A miniature steering rail, 80 mm long, needs a flat base between the lower and upper pillars of a rover's front frame; 500 are made a year for indoor use. With the rail's middle as datum, x along the rail and y to the rear, the M3 rail screws lie at x = ±10 and ±30, and M4 pillars stand at (±72, −11) and (±36.1, 16). A bar 70 x 10 mm supports the base from below, along the rail. The rail can twist it with 10 N m and tip it with 5 N m. At the same height, steering knuckles turn about (±93, −3) and sweep 14 mm around these points, and their 10 mm wide arms end at (±80, 33) and swing in to (±65, 23). Link nuts slide past along y = 33, slightly below the base's top face.

Everything around this plate moves, so its outline follows the gaps. It is 156 mm wide in front, where the outer pillars stand, and ends 1 mm outside the knuckles' sweep. From y = −5 back, both sides slant in to 88 mm, which keeps them clear of the arms as they swing inward. The back edge at y = 22 leaves 6 mm behind the centres of the rear pillar holes and almost 8 mm to the passing nuts.

The thickness is 3 mm. The bar below takes the rail screws, so the plate is clamped between rail and bar and doesn't have to resist the tipping load alone. Pillars above and below clamp its corners.

The plate is laser-cut from 6061-T6, with 4.5 mm holes for the pillars and 3.4 mm for the rail. That clearance lets the rail be set straight before tightening. Six more 3.4 mm holes are cut in the front half.

The model, in FreeCAD:

```python
"""Rail plate.

The origin lies midway between the rover's axles, so the rail's middle is at (0, -157); z = 0 is the underside.
"""

import math
import FreeCAD as App
import Part
from FreeCAD import Vector

WHEELBASE = 320
FRONT_Y = -WHEELBASE / 2
SIDES = (1, -1)
PLATE = 3
CORNER_R = 3
CLEAR = {3: 3.4, 4: 4.5, 5: 5.5, 6: 6.6}  # clearance holes, ISO 273 medium


def both(*points):
    """Each point on the left, then mirrored on the right."""
    return [(side * x, y) for x, y in points for side in SIDES]


FRAME_FRONT, FRAME_BACK, FRAME_X, FRAME_BACK_X = -174, -135, 78, 44
FRONT_PILLAR, STOP_PILLAR_Y = (72, -168), -141
RAIL_PLATE_SPARE = both((54, -168), (47, -166), (62, -161))
RAIL_Y = -157
KINGPIN_X = 93
ARM = (-13, 36)
INNER_LOCK = 28
RAIL_PITCH = 20
RAIL_HOLES = [(x * RAIL_PITCH, RAIL_Y) for x in (1.5, -1.5, 0.5, -0.5)]
SLIDER_X = 18
TIE_X, TIE_Y = 10, FRONT_Y + ARM[1]
TIE_L = KINGPIN_X + ARM[0] - TIE_X


def slide_at(angle):
    """How far the slider stands to the left when the left knuckle has turned left by this angle."""
    tip = App.Rotation(Vector(0, 0, 1), angle).multVec(Vector(*ARM, 0)) + Vector(KINGPIN_X, FRONT_Y, 0)
    return tip.x - math.sqrt(TIE_L**2 - (tip.y - TIE_Y) ** 2) - TIE_X


TRAVEL = round(-slide_at(INNER_LOCK), 1)
HEX_AF = {3: 5.5, 4: 7}
PILLARS = both(FRONT_PILLAR, (SLIDER_X + TRAVEL + HEX_AF[4] / 2, STOP_PILLAR_Y))  # the rear pair stops the slider


def mirrored_outline(side):
    """The closed outline of a plate from the corners of its left side."""
    return [*side, *[(-x, y) for x, y in reversed(side)]]


def make_plate(corners, holes, thickness, radius=CORNER_R):
    """A plate with round corners and its holes, as (diameter, places)."""
    points = [Vector(x, y, 0) for x, y in corners]
    outline = Part.makePolygon(points + points[:1])
    blank = Part.Face(outline).extrude(Vector(0, 0, thickness))
    upright = [e for e in blank.Edges if e.BoundBox.ZLength > thickness / 2]
    blank = blank.makeFillet(radius, upright)
    drills = [Part.makeCylinder(d / 2, thickness, Vector(x, y, 0)) for d, places in holes for x, y in places]
    return blank.cut(drills)


side = [(FRAME_X, FRAME_FRONT), (FRAME_X, FRONT_Y - 2), (FRAME_BACK_X, FRAME_BACK)]
plate = make_plate(mirrored_outline(side), [(CLEAR[4], PILLARS), (CLEAR[3], RAIL_HOLES + RAIL_PLATE_SPARE)], PLATE)

result = plate
Part.show(result)
```
